A relief valve sits in a tower on our pump housing. Its cover must close the tower, carry the valve's guide pin and stop the valve's travel.

Datum is the tower's flat top, at the valve's axis:
- The tower's bore is Ø84. Four M6 threads, 12 mm deep, lie at the corners of an 82 mm square, with two sides parallel to the pump's shafts.
- The shut valve's buffer, Ø34, ends 30 mm below the datum. It must stop after 20 mm.
- The guide pin hangs on the axis from the stop face, by an M10 stud 14 mm long.
- The pipe flange on the pump's inlet stands above the same level. Its rim comes within 54.5 mm of the axis.

Solvent vapour is inside, under vacuum; the closure must bear 16 bar without a leak. Fitters handle it at every valve inspection. Yearly need: 300.

The valve's travel fixes the underside: 30 less 20 puts the stop 10 mm below the tower's top. A spigot of that length does it. At Ø83.9 in the Ø84 bore it also centres the guide pin.

The lid is turned to Ø140 from continuous-cast ductile iron bar, then milled to 102 mm across two flats. A full disc would run into the inlet's pipe flange; the flat clears it by 3.5 mm.

An O-ring groove, Ø88 to Ø96, lies between bore and screws. At 16 bar the lid lifts with 1.6 × π/4 × 96² = 11.6 kN, or 2.9 kN for each M6 screw. The plate is 13 mm thick at the rim and crowned by 2 mm. The screw heads are sunk.

The M10 thread is blind and leaves 3 mm of metal above the drill's point, so it opens no leak. The upper and lower rims and the counterbores are broken 0.5 mm for the fitters' hands.

The part in FreeCAD (millimetres):

```python
"""Valve lid."""

import math
import FreeCAD as App
import Part
from FreeCAD import Vector

BREAK = 0.5
LEAD_IN = 1
SPIGOT_PLAY = 0.1  # off a spigot that centres a cover
G38 = 16.66  # ISO 228 G3/8
PITCH = {4: 0.7, 5: 0.8, 6: 1, 8: 1.25, 10: 1.5, 12: 1.75, 16: 2, 20: 2.5, G38: 1.337}
CLEAR = {4: 4.5, 5: 5.5, 6: 6.6, 8: 9, 10: 11, 12: 14.5, 16: 18}
SINK = {6: (11, 6.5), 8: (15, 9), 10: (18, 10.6)}  # counterbore and its depth
GROOVE = {2: (2.7, 1.5), 3: (4, 2.3), 4: (5.4, 3.1)}  # width and depth for an O-ring's cord
LID_RING = (88, 3)
TOWER_R = 70
LID_W, LID_T, LID_CROWN, LID_SCREWS = 102, 13, 2, 82
LID_SPIGOT, TOWER_BORE = 10, 84
PIN_THREAD = 10
PIN_THREAD_L = 16.5


def disc(d, z0, z1):
    return Part.makeCylinder(d / 2, z1 - z0, Vector(0, 0, z0))


def blind_thread(d, depth):
    """A thread up from the origin, in a hole drilled two pitches deeper."""
    core, floor = (d - PITCH[d]) / 2, depth + 2 * PITCH[d]
    tip = Part.makeCone(core, 0, 0.6 * core, Vector(0, 0, floor))
    return disc(d, 0, depth).multiFuse([disc(2 * core, depth, floor), tip]).removeSplitter()


def sunk_hole(d, depth):
    """Clearance and counterbore for a socket screw, down from the origin."""
    sink, sink_depth = SINK[d]
    return disc(CLEAR[d], -depth, -sink_depth).fuse(disc(sink, -sink_depth, 5))


def break_mouth(d):
    """Breaks the edge of a hole of that diameter, at the origin."""
    r, size = d / 2, BREAK
    return Part.makeCone(r - size, r + 2 * size, 3 * size, Vector(0, 0, -2 * size))


def ring_groove(ring):
    """An O-ring's groove, up from the origin. Vacuum draws the ring against the inner wall."""
    d, (width, depth) = ring[0], GROOVE[ring[1]]
    return disc(d + 2 * width, 0, depth).cut(disc(d, 0, depth))


LID_HOLES = [(x, y) for x in (-LID_SCREWS / 2, LID_SCREWS / 2) for y in (-LID_SCREWS / 2, LID_SCREWS / 2)]


def crown_height(r):
    """The height of the lid's domed top, that far from its axis."""
    return LID_T + LID_CROWN * (1 - (r / TOWER_R) ** 2)


LID_SCREW_R = LID_SCREWS / math.sqrt(2)
LID_MOUTHS = [
    App.Placement(Vector(0, 0, 0), App.Rotation(Vector(0, 0, 1), angle))
    * App.Placement(Vector(0, -LID_SCREW_R, crown_height(LID_SCREW_R)), App.Rotation())
    for angle in range(45, 360, 90)
]

# A round plate with a domed top
crown_r = (TOWER_R ** 2 + LID_CROWN ** 2) / (2 * LID_CROWN)
half = math.asin(TOWER_R / crown_r) / 2
top = Vector(0, 0, LID_T + LID_CROWN)
middle = Vector(crown_r * math.sin(half), 0, top.z - crown_r * (1 - math.cos(half)))
rim = Vector(TOWER_R, 0, LID_T)
profile = Part.Wire([
    Part.Arc(top, middle, rim).toShape(),
    Part.makeLine(rim, Vector(TOWER_R, 0, 0)),
    Part.makeLine(Vector(TOWER_R, 0, 0), Vector(0, 0, 0)),
    Part.makeLine(Vector(0, 0, 0), top),
])
lid = Part.Face(profile).revolve(Vector(0, 0, 0), Vector(0, 0, 1), 360)

# Its two flats
lid = lid.common(Part.makeBox(3 * TOWER_R, LID_W, 4 * LID_T, Vector(-1.5 * TOWER_R, -LID_W / 2, -2 * LID_T)))

r = (TOWER_BORE - SPIGOT_PLAY) / 2
spigot = disc(2 * r, -LID_SPIGOT + LEAD_IN, 0)
lead_in = Part.makeCone(r - LEAD_IN, r, LEAD_IN, Vector(0, 0, -LID_SPIGOT))
lid = lid.multiFuse([spigot, lead_in]).removeSplitter()

lid = lid.cut(ring_groove(LID_RING))
lid = lid.cut(blind_thread(PIN_THREAD, PIN_THREAD_L).translated(Vector(0, 0, -LID_SPIGOT)))
lid = lid.cut([sunk_hole(6, LID_T).translated(Vector(x, y, LID_T)) for x, y in LID_HOLES])
lid = lid.cut([break_mouth(SINK[6][0]).transformed(place.toMatrix()) for place in LID_MOUTHS]).removeSplitter()

# The rims of the top and the seat
rims = [
    e for e in lid.Edges
    if all(math.hypot(v.X, v.Y) > TOWER_R - 1 for v in e.Vertexes) and e.BoundBox.ZLength < LID_T / 2
]
result = lid.makeChamfer(BREAK, rims)
Part.show(result)
```
